This hollow column stands on the deck of an outdoor inspection robot and carries an 8 kg camera head, whose centre lies 330 mm above the deck and may be shaken sideways at 3 g. With heights taken from the deck, it ends at 127 mm under a 170 mm square plate with 18 mm corners, whose outline it continues, and steel end plates are welded into both ends. A waterproof loudspeaker with a 58 mm opening sits behind the front wall at 69 mm and a 9.7 mm microphone behind the left wall at the same height; at the front, leads enter through a grommet for a 17 mm hole at 14 mm, under a cover held by three M3 rivet nuts (5 mm holes, sheet up to 2 mm) at 9 mm, 23 mm to each side, and at 32 mm on the centre line. 100 a year.

Strength is easily had: 8 × 9.81 × 3 = 235 N at 330 mm is 78 N m, and a 170 mm square tube of 1.52 mm sheet has a section modulus near 57,000 mm³, so it sees 1.4 MPa. That gauge also suits the rivet nuts and welds cleanly to the end plates. I use DC01, which bends well, and powder coat it.

The wall is one laser-cut strip, rolled at four corners to 18 mm outside and welded along a single seam. The seam runs down the middle of the back, clear of every opening, with a gap of 0.3 mm left for the weld.

All holes are cut in the flat. Fifty holes of 3 mm, in rings that fill a 56 mm circle, let the sound out within the loudspeaker's opening. One 3 mm hole serves the microphone.

CAD program (CadQuery, mm):

```python
"""Pedestal. One strip, rolled at its four corners and welded down the back."""

import cadquery as cq

GAUGE_16 = 1.52
RIVET_NUT = {3: (5, 7, 10), 4: (6, 9, 13)}  # closed blind rivet nuts as set: hole, head, length

PEDESTAL_W = 170
PEDESTAL_R = 18
PEDESTAL_H = 127
PEDESTAL_T = GAUGE_16
SPEAKER_Z, GRILLE_HOLE, GRILLE = 69, 3, [(0, 1), (7, 7), (14, 14), (20, 14), (26.5, 14)]  # radius and holes of each ring
MICROPHONE_HOLE = 3
ENTRY_Z = 14
ENTRY_HOLE = 17
ENTRY_ARCH_Z, ENTRY_R = 9, (17, 29)
SEAM = 0.002 * PEDESTAL_W

PEDESTAL_FACE = cq.Workplane("XZ", origin=(0, -PEDESTAL_W / 2, 0))
PEDESTAL_LEFT = cq.Workplane("YZ", origin=(PEDESTAL_W / 2, 0, 0))

# the rolled strip, open at the seam down the back
pedestal = (
    cq.Workplane("XY")
    .rect(PEDESTAL_W, PEDESTAL_W)
    .extrude(PEDESTAL_H)
    .edges("|Z")
    .fillet(PEDESTAL_R)
    .faces("|Z")
    .shell(-PEDESTAL_T)
    .cut(
        cq.Workplane("XY", origin=(0, PEDESTAL_W / 2, 0))
        .box(SEAM, 2 * PEDESTAL_R, PEDESTAL_H, centered=(True, True, False))
    )
)

# speaker grille
for radius, count in GRILLE:
    pedestal = (
        pedestal.copyWorkplane(PEDESTAL_FACE)
        .center(0, SPEAKER_Z)
        .polarArray(radius, 90, 360, count)
        .circle(GRILLE_HOLE / 2)
        .cutBlind(-PEDESTAL_T)
    )

# cable entry and its screws
pedestal = (
    pedestal.copyWorkplane(PEDESTAL_FACE)
    .center(0, ENTRY_Z)
    .circle(ENTRY_HOLE / 2)
    .cutBlind(-PEDESTAL_T)
    .copyWorkplane(PEDESTAL_FACE)
    .center(0, ENTRY_ARCH_Z)
    .polarArray(sum(ENTRY_R) / 2, 0, 180, 3)
    .circle(RIVET_NUT[3][0] / 2)
    .cutBlind(-PEDESTAL_T)
)

# microphone
pedestal = (
    pedestal.copyWorkplane(PEDESTAL_LEFT)
    .center(0, SPEAKER_Z)
    .circle(MICROPHONE_HOLE / 2)
    .cutBlind(-PEDESTAL_T)
)

result = pedestal
```
